- Bottom piece of the fixed column of a desktop two-armed robot. Datum: bench at z = 0, column axis; 0° points right as seen from the front, 90° to the back.
- Bench: four M4 screws on a 124 mm circle, at 45°, 135°, 225° and 315°.
- Above: a column piece 100 mm across rests at z = 130. Its 93.5 mm spigot reaches down to z = 120, with pilot holes for 2 mm countersunk screws at z = 125, at 0°, 90°, 180° and 270°. A key 3 wide, 1 high and 2 long stands on it at 45°, just below the seam.
- Stop button: axis at z = 24, 66°; 16 mm barrel threaded for 12 mm, 24 mm head, nut 19 across flats. It is plugged in by hand from below.
- Base within a 160 mm circle.
- Load: 100 N sideways at z = 308.5, any direction.
- Dry rooms; 20 a year.

The push gives 100 × 0.3085 = 31 N m at the bench. A tube 100 mm outside and 94 mm inside has a section modulus of about 21,500 mm³, so it sees 1.4 MPa; even three times that at the button's hole is little for PA12. At 20 a year I print it in sintered nylon.

The bore runs right through, which takes the spigot at the top and lets a hand in at the bottom. The foot is 140 mm across and 3 mm thick. An R5 blend and four gussets, 5 mm thick and reaching about 41 mm above the bench, stiffen it between the bench screws.

A curved wall gives a nut no seat, so the button gets a flat pad, 22 mm across and 5.5 mm thick, with a 16.5 mm hole. Pad and nut use 8.5 mm of the 12 mm thread.

At the upper seam the farthest screw takes about 120 N, or 20 MPa on 2 × 3 mm of wall.

The part in FreeCAD (millimetres):

```python
"""Lower pedestal."""

import math
import FreeCAD as App
import Part
from FreeCAD import Vector

WALL = 3
FIT = 0.25  # a side, spigot in bore
LEAD_IN = 0.5
KEY = (1, 3, 2)  # height, width and length of the key that clocks a spigot
SEAM_HOLE = 5  # radial screw to seam
FOUR = (0, 90, 180, 270)
SHELL_HEAD_D = 4
SHELL_CLEAR = 2.2
FOOT_R, FOOT_T, FOOT_BLEND = 70, 3, 5
FOOT_HOLE, FOOT_HOLE_R = 4.5, 62  # bench screws
PEDESTAL_R = 50
LOWER_TOP = 130
GUSSET_T, GUSSET_BLEND, GUSSET_ROUND = 5, 5, 1
GUSSET_ROOT = 1  # the gussets start inside the foot
GUSSET_EDGE = [(FOOT_R, FOOT_T + 0.5), (57.6, 19.5), (49, 49)]  # foot, middle and top of its hollow edge
STOP_ANGLE, STOP_Z, STOP_PAD_D, STOP_PANEL = 66, 24, 22, (45, 50.5)  # the stop button at the back, lower than an arm can reach, and the two faces of its pad
STOP_D = 16
ORIGIN, UP = Vector(0, 0, 0), Vector(0, 0, 1)


def polar(radius, angle, z=0):
    return Vector(radius * math.cos(math.radians(angle)), radius * math.sin(math.radians(angle)), z)


def turned(*edges):
    """A closed outline in the XZ plane revolved about z."""
    return Part.Face(Part.Wire(edges)).revolve(ORIGIN, UP, 360)


def bored(radius, z0, z1):
    """A bore along z with a lead-in at its lower and upper mouth."""
    side = [(radius + LEAD_IN, z0), (radius, z0 + LEAD_IN), (radius, z1 - LEAD_IN), (radius + LEAD_IN, z1)]
    outline = [(0, z0), *side, (0, z1), (0, z0)]
    return turned(*Part.makePolygon([Vector(x, 0, z) for x, z in outline]).Edges)


def countersunk(radius, z, angle, depth, clear=SHELL_CLEAR, head=SHELL_HEAD_D):
    """Clearance hole for a countersunk screw, whose head ends flush at the radius."""
    mouth = polar(radius + LEAD_IN, angle, z)
    inward = polar(-1, angle)
    head_r = head / 2 + LEAD_IN
    sink = Part.makeCone(head_r, clear / 2, head_r - clear / 2, mouth, inward)
    return sink.fuse(Part.makeCylinder(clear / 2, depth + LEAD_IN, mouth, inward))


# Gussets
gusset_top = GUSSET_EDGE[-1][1]
height = gusset_top - GUSSET_ROOT
length = 2 * FOOT_R - 0.2
piece = Part.makeCylinder(PEDESTAL_R, height, Vector(0, 0, GUSSET_ROOT))
piece = piece.multiFuse([
    Part.makeBox(length, GUSSET_T, height, Vector(-length / 2, -GUSSET_T / 2, GUSSET_ROOT)),
    Part.makeBox(GUSSET_T, length, height, Vector(-GUSSET_T / 2, -length / 2, GUSSET_ROOT)),
]).removeSplitter()
corners = [e for e in piece.Edges
           if e.BoundBox.ZLength > height / 2 and math.hypot(e.CenterOfMass.x, e.CenterOfMass.y) < PEDESTAL_R + 1]
piece = piece.makeFillet(GUSSET_BLEND, corners)

foot, middle, top = [Vector(x, 0, z) for x, z in GUSSET_EDGE]
hollow = Part.Wire([
    Part.Arc(foot, middle, top).toShape(),
    *Part.makePolygon([top, Vector(FOOT_R, 0, gusset_top), foot]).Edges,
])
hollow = Part.Face(hollow).translated(Vector(0, -2 * GUSSET_T, 0)).extrude(Vector(0, 4 * GUSSET_T, 0))
for angle in FOUR:
    piece = piece.cut(hollow.rotated(ORIGIN, UP, angle))
piece = piece.removeSplitter()
piece = piece.makeFillet(GUSSET_ROUND, [e for e in piece.Edges
                                        if isinstance(e.Curve, Part.Circle) and e.BoundBox.ZLength > GUSSET_T])

# Foot and wall
blend_start = Vector(PEDESTAL_R + FOOT_BLEND, 0, FOOT_T)
blend_end = Vector(PEDESTAL_R, 0, FOOT_T + FOOT_BLEND)
inset = FOOT_BLEND * (1 - math.sqrt(0.5))
blend_middle = Vector(PEDESTAL_R + inset, 0, FOOT_T + inset)
body = turned(
    *Part.makePolygon([
        ORIGIN,
        Vector(FOOT_R - LEAD_IN, 0, 0),
        Vector(FOOT_R, 0, LEAD_IN),
        Vector(FOOT_R, 0, FOOT_T),
        blend_start,
    ]).Edges,
    Part.Arc(blend_start, blend_middle, blend_end).toShape(),
    *Part.makePolygon([blend_end, Vector(PEDESTAL_R, 0, LOWER_TOP), Vector(0, 0, LOWER_TOP), ORIGIN]).Edges,
)
piece = piece.fuse(body).removeSplitter()
piece = piece.cut(bored(PEDESTAL_R - WALL, 0, LOWER_TOP))

# Stop button
stop_place = polar(STOP_PANEL[1], STOP_ANGLE, STOP_Z)
stop_inward = polar(-1, STOP_ANGLE)
stop_panel_t = STOP_PANEL[1] - STOP_PANEL[0]
piece = piece.fuse(Part.makeCylinder(STOP_PAD_D / 2, stop_panel_t, stop_place, stop_inward)).removeSplitter()
piece = piece.cut(Part.makeCylinder(STOP_D / 2 + FIT, stop_panel_t, stop_place, stop_inward))

# Bench screws
for angle in FOUR:
    piece = piece.cut(Part.makeCylinder(FOOT_HOLE / 2, FOOT_T, polar(FOOT_HOLE_R, angle + 45)))

# The way for the key
key_h, key_w, key_l = 2 * (KEY[0] + FIT), KEY[1] + 2 * FIT, KEY[2] + 2 * FIT
way = Part.makeBox(key_h, key_w, key_l,
                   Vector(PEDESTAL_R - WALL - FIT - key_h / 2, -key_w / 2, LOWER_TOP - key_l))
piece = piece.cut(way.rotated(ORIGIN, UP, 45))

# Seam screws
for angle in FOUR:
    piece = piece.cut(countersunk(PEDESTAL_R, LOWER_TOP - SEAM_HOLE, angle, WALL + 1))

result = piece.removeSplitter()
Part.show(result)
```
